Between a demolition machine's tub and the outer plate of its track frame there is an open box, and this part closes its rear end against rubble and ties the two walls together. Measured across from the machine's middle, the tub's face lies at 179.5 mm and the outer plate's outside at 289.9; measured up from the floor, the frame runs from 138 to 295 mm, and its plates end at x = -198.5. The sprocket's teeth come to x = -211 behind it, the track's guide horns pass at heights of 130.5 and 305.5 mm, and the track's outer edge is at 300 mm; the joints are permanent, the place is wet and gritty, and 120 are needed a year.

The part only has to close a box and stiffen it, so it is a plain rectangle of S355, laser cut and welded in.

At 9.53 mm thick it fills x = -208 to -198.5. That leaves 3 mm to the sprocket's teeth, so a thicker standard plate of 12.7 mm would touch them.

It is 114.3 mm wide and reaches 4 mm past the outer plate. With a height of 163 mm, from 136 to 299, it also stands 2 mm below the frame and 4 mm above it. These steps give the weld a ledge to lie on, where flush edges would need a bevel. The guide horns still pass with 5.5 mm below and 6.5 mm above. There are no holes, because nothing has to pass through this end.

CAD program (build123d, mm):

```python
"""Track frame end. Closes the frame at the rear, and stands a little proud of its side.

Drawn about its own middle: X runs across the machine, Y up, and Z forward from the rear face, which lies at x = -208 in the machine.
"""

from build123d import *

T6 = 6.35
T10 = 9.53
TUB_IN = 170
TUB_OUT = TUB_IN + T10
FRAME_IN = 283.5
FRAME_OUT = FRAME_IN + T6
FRAME_END_Z, FRAME_END_PROUD = (136, 299), 4


def holes(d, *centres):
    """Round holes in the sketch at hand."""
    with Locations(*centres):
        Circle(d / 2, mode=Mode.SUBTRACT)


def make_plate(length, width, t, *cuts):
    """A plain plate about its middle; cuts are round holes (d, x, y)."""
    with BuildPart() as part:
        with BuildSketch():
            Rectangle(length, width)
            for d, *centre in cuts:
                holes(d, tuple(centre))
        extrude(amount=t)
    return part.part


result = make_plate(FRAME_OUT + FRAME_END_PROUD - TUB_OUT, FRAME_END_Z[1] - FRAME_END_Z[0], T10)
```
